- Carries a small servo's movement to one aileron of a model aeroplane, in the open air under the wing.
- Datum: the middle of the hole in the servo's arm, at neutral.
- Arm: 1.2 mm thick, hole 1.05 mm, its axis across the aircraft.
- Horn's hole: 46 mm aft, 4 mm lower and 1.7 mm further outboard.
- A clevis on the horn takes an M1 × 0.25 thread over 7 mm; the rod's end stands 11 mm short of the horn's hole. Turning the clevis sets neutral.
- Push and pull: 8.6 N at servo stall.
- No tools at the arm's end, and no loose fastener there.
- 40,000 a year; left and right should be the same piece.

Buckling settles the size. Over the 46 mm between the holes, 1 mm stainless wire carries π² × 193,000 × 0.049 / 46² = 44 N, five times the servo's stall. It also fits the arm's 1.05 mm hole with hardly any play, and it doesn't rust under the wing.

A Z-bend hooks it to the arm: the wire passes through the hole, offset 3.4 mm, and ends on the far side in a 3.5 mm tail that points away from the horn. It can't fall out once the other end is fixed, and there is nothing to lose. The bends have a 1.2 mm centre-line radius, which the wire takes without cracking.

Half of that offset, 1.7 mm, brings the long leg into line with the horn, so it runs straight into the clevis. The load enters 1.7 mm beside the leg and bends it by at most 8.6 × 1.7 / 0.098 = 149 MPa, which the wire carries. Its far end is threaded for 10 mm, 3 mm more than the clevis grips, to leave room for trimming.

The model, in FreeCAD:

```python
"""Aileron rod."""

import math
import FreeCAD as App
import Part
from FreeCAD import Vector

WING_Z = 55  # the underside is flat
AILERON_X = 287
ARM_HOLES = (5, 7, 9)
AILERON_SERVO = (333, 56)  # x and z of its axis
HORN_H = 10
WIRE_D, WIRE_R, Z_BEND, Z_TIP = 1, 1.2, 3.4, 3.5
CLEVIS_L = 18
CLEVIS_GRIP = 7

HORN_PIN = Vector(AILERON_X, 0, WING_Z - HORN_H)
ARM_PIN = Vector(AILERON_SERVO[0], 0, AILERON_SERVO[1] - ARM_HOLES[1])


def rod_corners():
    """From the Z-bend's tip to the end in the clevis. The ailerons' rod has its origin in the arm's hole."""
    end = (HORN_PIN - ARM_PIN).Length - (CLEVIS_L - CLEVIS_GRIP)
    return [Vector(-Z_TIP, 0, -Z_BEND / 2), Vector(0, 0, -Z_BEND / 2),
            Vector(0, 0, Z_BEND / 2), Vector(end, 0, Z_BEND / 2)]


corners = rod_corners()
d = WIRE_D

edges, at = [], corners[0]
for before, corner, after in zip(corners, corners[1:], corners[2:]):
    a, b = (corner - before).normalize(), (after - corner).normalize()
    start, end = corner - a * WIRE_R, corner + b * WIRE_R  # both bends are square
    middle = corner + (b - a) * (WIRE_R * (1 - math.sqrt(0.5)))
    edges += [Part.makeLine(at, start), Part.Arc(start, middle, end).toShape()]
    at = end
edges.append(Part.makeLine(at, corners[-1]))

profile = Part.Wire(Part.makeCircle(d / 2, corners[0], corners[1] - corners[0]))
rod = Part.Wire(edges).makePipeShell([profile], True, False)

result = rod
Part.show(result)
```
